A robot's shoulder needs a fixed stop at the back of its column, carrying two bought buffers (25 mm across, 20 mm long, M8 stud 12 mm long) that catch a 25 mm steel dog moving on a 117 mm radius, 3 to 28 mm above a round iron plate. Measured from the shoulder axis, the plate ends at radius 130 mm and has a radial groove 50 mm wide and 4 mm deep with two M12 threads at 114 mm, 12 mm either side of centre; a reducer rim fills everything inside radius 95 mm, and the arm passes 28 mm above the plate. The dog starts opposite the groove, must swing 140° freely each way and be held by 148°, with up to 690 N m behind it; the arm swings 20 kg at 1.2 m reach at up to 3.5 m/s, and turns at up to 380°/s when empty; 200 are needed a year.

The torque puts 690 / 0.117, about 5.9 kN, on the block. Two screws alone would have to hold that by friction, so I give the block a tongue that fills the groove. Its flank of about 30 × 4 mm then bears at roughly 49 MPa, which suits C45 steel.

That holds an arm pressed against the stop, but not one that runs in at working speed. Arm and load, by my estimate some 75 kg m² at 2.9 rad/s, bring about 310 J. Stopping them in the buffer's 12 mm takes 26 kN on average on top of the push, so the flank bears at about 270 MPa, and at twice that at the peak, where C45 yields. The empty arm can be worse: stretched out, its 46 kg m² or so at 380°/s would bring about 1,000 J. The plate sets the flank's size, so a bigger block would not help. I therefore ask the designer of the robot's stop circuit to have it watch the shoulder's speed and brake the arm early enough to pass 140° at no more than 30°/s, and I size the block for that. With 690 N m to brake with, this takes at least 25° with the load and 83° without. About 10 J are then left, the push can add 24 J over the 2° to the buffer, and the flank peaks near 145 MPa, which C45 bears.

The block is milled from flat bar as an arc from radius 99 to 129 mm, clear of the reducer and inside the plate's edge. Its ends lie at ±22°, so a 20 mm buffer meets the dog at 142°. At 148° about 8 mm is left between dog and block for the squeezed buffer.

Height is 30 mm from the groove's floor, which leaves 2 mm under the arm. Beside the tongue the underside stands 0.5 mm off the plate, so the block seats only in the groove. The M12 heads are sunk 13 mm, and the M8 threads stop short of their counterbores.

The model, in build123d:

```python
"""Shoulder stop block, drawn from the shoulder axis, with z = 0 on the groove's floor, 4 mm below the plate's top. Its tongue takes the blow into the shoulder plate. The dog meets the buffer on either end at 142 degrees, and has squeezed it solid at 148. The tongue is sized for an arm that the stop circuit lets pass 140 degrees at no more than 30 degrees a second."""

import math
from typing import NamedTuple
from build123d import *

PITCH = {3: 0.5, 4: 0.7, 5: 0.8, 6: 1.0, 8: 1.25, 10: 1.5, 12: 1.75, 14: 2.0}
TAP_DRILL = {3: 2.5, 4: 3.3, 5: 4.2, 6: 5.0, 8: 6.8, 10: 8.5, 12: 10.2}
CLEARANCE = {3: 3.4, 4: 4.5, 5: 5.5, 6: 6.6, 8: 9.0, 10: 11.0, 12: 14.0, 14: 15.5}
COUNTERBORE = {4: 8.0, 5: 9.5, 6: 11.0, 8: 14.0, 10: 18.0, 12: 20.0, 14: 24.0}
DRILL_POINT = 140
WIDE_FIT = 0.2
RELIEF = 0.5
BAND_R = 130
BLOCK_R = 114
BLOCK_W = 30
BLOCK_H = 30
BLOCK_ANGLE = 22
BLOCK_TONGUE = (50, 4)
BLOCK_BOLT_Y = 12
HANGING = (Align.CENTER, Align.CENTER, Align.MAX)


def polar(r, angle):
    return r * math.cos(math.radians(angle)), r * math.sin(math.radians(angle))


def pair(x, y):
    return [(x, y), (x, -y)]


def on_top(points, z):
    """Places on a face that looks up."""
    return [Pos(x, y, z) for x, y in points]


class Holes(NamedTuple):
    """Equal holes; each place lies on the face, with its z pointing out of the metal."""
    places: list
    d: float
    depth: float
    tap: int = 0
    thread: float = 0
    sink: float = 0
    sink_depth: float = 0
    blind: bool = False
    ream: float = 0


def tapped(places, m, thread, through=False):
    return Holes(places, TAP_DRILL[m], thread + (0 if through else 3 * PITCH[m]), m, thread, blind=not through)


def clear(places, m, depth, counterbore=0.0):
    return Holes(places, CLEARANCE[m], depth, sink=COUNTERBORE[m] if counterbore else 0, sink_depth=counterbore)


def block(x0, x1, y0, y1, z0, z1, mode=Mode.ADD):
    with Locations(((x0 + x1) / 2, (y0 + y1) / 2, (z0 + z1) / 2)):
        Box(abs(x1 - x0), abs(y1 - y0), abs(z1 - z0), mode=mode)


def drill(*groups):
    for h in groups:
        with Locations(*h.places):
            if h.thread < h.depth:
                Cylinder(h.d / 2, h.depth, align=HANGING, mode=Mode.SUBTRACT)
            if h.tap or h.ream:
                with Locations((0, 0, 0.5)):
                    Cylinder((h.tap or h.ream) / 2, h.thread + 0.5, align=HANGING, mode=Mode.SUBTRACT)
            if h.blind:
                with Locations((0, 0, -h.depth)):
                    Cone(0, h.d / 2, h.d / 2 / math.tan(math.radians(DRILL_POINT / 2)), align=HANGING, mode=Mode.SUBTRACT)
            if h.sink_depth:
                Cylinder(h.sink / 2, h.sink_depth, align=HANGING, mode=Mode.SUBTRACT)
            elif h.sink:
                Cone(h.d / 2, h.sink / 2, (h.sink - h.d) / 2, align=HANGING, mode=Mode.SUBTRACT)


BLOCK_BOLTS = pair(BLOCK_R, BLOCK_BOLT_Y)
BLOCK_STEP = BLOCK_TONGUE[1] + RELIEF
BLOCK_HOLES = {
    "plate": clear(on_top(BLOCK_BOLTS, BLOCK_H), 12, BLOCK_H, 13),
    "buffers": tapped([Rot(0, 0, side * BLOCK_ANGLE) * Pos(BLOCK_R, 0, (BLOCK_STEP + BLOCK_H) / 2) * Rot(-90 * side, 0, 0) for side in (-1, 1)], 8, 14),
}


def stop_block_plan():
    radii = (BLOCK_R - BLOCK_W / 2, BLOCK_R + BLOCK_W / 2)
    with BuildSketch() as plan:
        with BuildLine():
            for r in radii:
                ThreePointArc(polar(r, -BLOCK_ANGLE), (r, 0), polar(r, BLOCK_ANGLE))
            for side in (-1, 1):
                Line(*(polar(r, side * BLOCK_ANGLE) for r in radii))
        make_face()
    return plan.sketch


with BuildPart() as body:
    extrude(stop_block_plan(), BLOCK_H, dir=(0, 0, 1))
    for side in (-1, 1):
        block(0, BAND_R, side * (BLOCK_TONGUE[0] - WIDE_FIT) / 2, side * BAND_R, 0, BLOCK_STEP, Mode.SUBTRACT)
    drill(*BLOCK_HOLES.values())

result = body.part
```
